A servo motor's power connector swivels by 150° each way, and its leads twist with it. Hold the leads where they enter the motor, so that the terminals inside feel none of that.

Datum: the middle of the opening, at the motor's outer face. The opening is 18 mm across and 4 mm deep, then steps in to 16 mm. The connector's flat base closes it from outside, with a 17 mm way through its middle. A separate O-ring seals the base.

Six leads pass side by side in a straight row, 3 mm off centre and 10.4 mm wide in all. Four are 2 mm thick; two sensor leads, at one end, are 1.2 mm. The part is threaded on before the terminals are crimped.

A winding at up to 127 °C lies just below. The yearly number is 10,000.

Rubber can grip the leads without cutting them. So close to a winding at 127 °C, nitrile would harden, so I mould it in FKM.

It is a plug 4 mm long, the depth of the opening, and is shut in between the inner step and the connector's base. No clip or glue is needed.

It tapers from 18.4 mm at the outer end to 18.2 mm at the inner, where a 0.5 mm chamfer starts it in the hole. In the 18 mm opening it is squeezed all round, and this closes the slot on the leads. The taper also frees it from the mould, which parts at the wide end, off the gripping band.

One slot, 10.4 mm long and 3 mm off centre, takes the whole row. It is 2 mm wide for the four 2 mm leads and narrows to 1.2 mm over the last 2.4 mm, for the two sensor leads, so it fits all six closely. A slot 2 mm wide throughout would leave the sensor leads 0.8 mm of play: the squeeze is 0.4 mm at most across the plug, and the 2 mm leads beside them keep the slot open. Their terminals would then feel the swivel.

The part in CadQuery (millimetres):

```python
"""Power grommet. Z = 0 is its outer end, at the motor's outer face, and Z points into the motor."""

import cadquery as cq

LEAD_IN = 0.5
POWER_OPENING = 18
POWER_LEAD_D = 2
SENSOR_LEAD_D = 1.2
POWER_GROMMET_L = 4
GROMMET_GRIP = 0.4
ROW_W = 10.4
ROW_AT = 3


def grommet(opening, length, way):
    """A rubber plug that comes threaded on the harness. Shut in between ledge and receptacle, it grips the leads that fill its slot, so that their terminals take no twist"""
    plug = cq.Solid.makeCone((opening + GROMMET_GRIP) / 2, (opening + GROMMET_GRIP / 2) / 2, length)
    return cq.Workplane(obj=plug).faces(">Z").edges().chamfer(LEAD_IN).cut(way)


# Four power leads, then two sensor leads at the -X end, where the slot narrows to hold them
slot = (
    cq.Workplane("XY")
    .pushPoints([(SENSOR_LEAD_D, ROW_AT)])
    .slot2D(ROW_W - 2 * SENSOR_LEAD_D, POWER_LEAD_D)
    .extrude(POWER_GROMMET_L)
    .union(
        cq.Workplane("XY")
        .pushPoints([(-ROW_W / 4, ROW_AT)])
        .slot2D(ROW_W / 2, SENSOR_LEAD_D)  # its inner end runs into the wide slot
        .extrude(POWER_GROMMET_L)
    )
)

result = grommet(POWER_OPENING, POWER_GROMMET_L, slot)
```
